A camera cradle turns on two stub shafts. This one is undriven: it carries half the load and turns the spindle of an angle sensor.

Measure inward from the bearing's outer face, where the shaft must end. The bearing has an 8 mm bore, is 5 mm wide and has an inner ring 10.6 mm across. The cradle's hanger, also bored 8 mm, fills 23 to 33 mm, with a 3 mm spring pin across it at 28 mm. The sensor's 4 mm spindle comes in along the axis to 10.5 mm and must turn with the shaft without slip. The fixed housing hides the first 5 mm; from there to the hanger the shaft is open to a screwdriver.

The load is up to 33 N across the axis, outdoors. We build 500 a year.

The bearing needs an inner stop, the hanger an outer one, and the spindle a grip. One collar does all three. It is 10.5 mm across, fills the 18 mm between bearing and hanger, and touches only the bearing's inner ring, so no loose spacer is needed.

A 4 mm bore, 12 mm deep, takes the spindle with 1.5 mm to spare at its tip. An M2 set screw grips it 8 mm from the end. There the collar gives 3.25 mm of thread, where the bare journal would give 2 mm, and the screw can be reached just inboard of the housing.

The shaft is turned from 7075, with 7.99 mm journals at both ends and a cross hole for the pin. At the hanger's face 33 N x 20.5 mm makes 0.68 N m, about 13 MPa, so the bores cost no strength that matters.

The model, in OpenSCAD:

```openscad
// Sensor shaft. The potentiometer's spindle enters the end at z = 0.

$fn = 96;

LEAD_IN = 0.4;
TILT_BEARING = [8, 16, 5, 10.6];  // 688-2RS
TILT_BEARING_Y = 108;
HANGER_Y = 80;
HANGER_T = 10;
PIN_D = 3;
TILT_SPACER_D = 10.5;
POT_SHAFT = 4;
POT_BORE_L = 12;
POT_GRIP_Y = 105;
SPINDLE_SCREW = [2, 3];
SLIDE = 0.01;

STUB_L = TILT_BEARING_Y + TILT_BEARING[2] - HANGER_Y;  // from the hanger's inner face through the bearing
STUB_R = (TILT_BEARING[0] - SLIDE) / 2;
STUB_HOLE_Z = HANGER_Y + STUB_L - POT_GRIP_Y;

// Journal, the collar between bearing and hanger, and the end that enters the hanger.
function sensor_shaft_profile() =
    let (r = TILT_SPACER_D / 2, start = TILT_BEARING[2], end = STUB_L - HANGER_T)
    [
        [STUB_R - LEAD_IN, 0],
        [STUB_R, LEAD_IN],
        [STUB_R, start],
        [r, start],
        [r, end],
        [STUB_R, end],
        [STUB_R, STUB_L - LEAD_IN],
        [STUB_R - LEAD_IN, STUB_L]
    ];

module shaft() {
    r = POT_SHAFT / 2;
    difference() {
        rotate_extrude()
            polygon(concat(
                [[0, POT_BORE_L], [r, POT_BORE_L], [r, LEAD_IN], [r + LEAD_IN, 0]],
                sensor_shaft_profile(),
                [[0, STUB_L]]
            ));
        translate([0, 0, STUB_HOLE_Z])
            rotate([0, -90, 0])
                cylinder(h = TILT_SPACER_D, d = SPINDLE_SCREW[0]);  // M2 set screw
        translate([0, 0, STUB_L - HANGER_T / 2])
            rotate([90, 0, 0])
                cylinder(h = TILT_SPACER_D, d = PIN_D, center = true);
    }
}

shaft();
```
